Behind a slot in the nose of an outdoor robot, a laser scanner looks out from a shallow bay. The roof closes the bay's top, so that spray coming in by the slot stays out of the base.

Plan positions are from the base's centre:
- The bay's back wall, an aluminium sheet, runs straight across 93.5 mm ahead, out to 60 mm each side. From there it slants back to points 62 mm behind the centre and 201 mm out. The roof lies on its top edge.
- The slot's lining ends on a 222 mm radius round the nose, with nearly flat sides about 201 to 205 mm out. It slides on from the front with the cover.
- The scanner hangs from above, 165 mm ahead. Its 66 mm round head passes down through the roof, and its wider body begins 4 mm above the wall's top edge.
- The scanner must come out toward the nose with the bay in place.
- 30 a year.

The roof carries only a thin loose plate, and there are only 4 mm between the wall and the scanner's body, so it is a flat sheet: 2 mm 5052, which welds to the aluminium wall and leaves 2 mm of air above.

The outer edge follows the lining 1 mm inside it, so the cover can slide on without catching and little spray gets past. The back edge follows the outside of the wall and covers its thickness, which gives a plain corner to weld.

The scanner's head decides the opening. A round hole would trap it, so I cut a slot 72 mm wide, with its round end centred on the scanner and its other end open at the nose. That leaves 3 mm beside and behind the head, and the scanner slides straight out forward. Ahead of the head, though, the slot alone would leave a gap 72 mm wide and 24 mm deep up to the lining, and spray could rise into the base there. So the roof has two M3 clinch nuts, 205 mm ahead and 48 mm out each side, for a loose 1 mm aluminium plate on top: 112 mm wide, from a 221 mm radius at the nose back to 165 mm ahead, with a 72 mm half-round notch for the head. That leaves 3 mm ahead of the head too. The plate is a piece of its own, which I ask the scanner bay's designer to add, with a 3.4 mm hole over each nut and two M3 x 6 button-head screws. It goes in under the scanner's body with 1 mm of air, and comes off before the scanner does.

Laser cutting gives the whole outline and the nuts' 4.25 mm holes in one pass. The nuts are pressed in from below while the sheet is still loose. Powder coating follows welding, with their threads plugged.

CAD program (CadQuery, mm):

```python
"""Bay roof."""

import math
import cadquery as cq

BASE_R = 260
SEAM_X = 92
BASE_Y = math.sqrt(BASE_R**2 - SEAM_X**2)  # the flat sides end at the seam
FLAT_DRAFT = 1.2  # the flats close in toward the nose, to leave the forming tool
LINER_DEEP = 38
SHEET = 2
TUBE = 25
POST_X = 80
RIVET_NUTS = {5: (7, 10, 1, 13, 5.5, 5.6), 6: (9, 13, 1.5, 15.5, 6.5, 7.2)}  # by thread: hole, head, its thickness, length, threaded length, neck
SCANNER_X = -165
SCANNER_W = 80
SCANNER_HEAD = 66
BAY_X, BAY_FLAT, BAY_END_X = -POST_X - TUBE / 2 - RIVET_NUTS[5][2], 60, 62
PLATE_NUTS, PLATE_NUT_HOLE = [(-205, -48), (-205, 48)], 4.25  # M3 clinch nuts, for the loose plate ahead of the scanner's head


def tan(degrees):
    return math.tan(math.radians(degrees))


def plan(inset):
    """The base's outline from above, that far inside its skin, as a sheet."""
    y = [BASE_Y - inset + (x - SEAM_X) * tan(FLAT_DRAFT) for x in (-BASE_R, BASE_R)]
    flats = (
        cq.Workplane("XY")
        .polyline([(-BASE_R, -y[0]), (BASE_R, -y[1]), (BASE_R, y[1]), (-BASE_R, y[0])])
        .close()
        .extrude(SHEET)
    )
    return cq.Workplane("XY").circle(BASE_R - inset).extrude(SHEET).intersect(flats)


def bay_line():
    """The back of the scanner bay: a vee that leaves the scanner 270 degrees."""
    tip = round(BASE_Y - LINER_DEEP - 4)
    return [(BAY_END_X, -tip), (BAY_X, -BAY_FLAT), (BAY_X, BAY_FLAT), (BAY_END_X, tip)]


bay_back = (
    cq.Workplane("XY")
    .polyline([*bay_line(), (BAY_END_X, BASE_R), (BASE_R, BASE_R), (BASE_R, -BASE_R), (BAY_END_X, -BASE_R)])
    .close()
    .extrude(SHEET)
)

opening = (
    cq.Workplane("XY")
    .center(SCANNER_X - SCANNER_W / 2, 0)
    .slot2D(SCANNER_W + SCANNER_HEAD + 6, SCANNER_HEAD + 6)
    .extrude(SHEET)
)

nut_holes = cq.Workplane("XY").pushPoints(PLATE_NUTS).circle(PLATE_NUT_HOLE / 2).extrude(SHEET)

result = plan(LINER_DEEP + 1).cut(bay_back).cut(opening).cut(nut_holes)
```
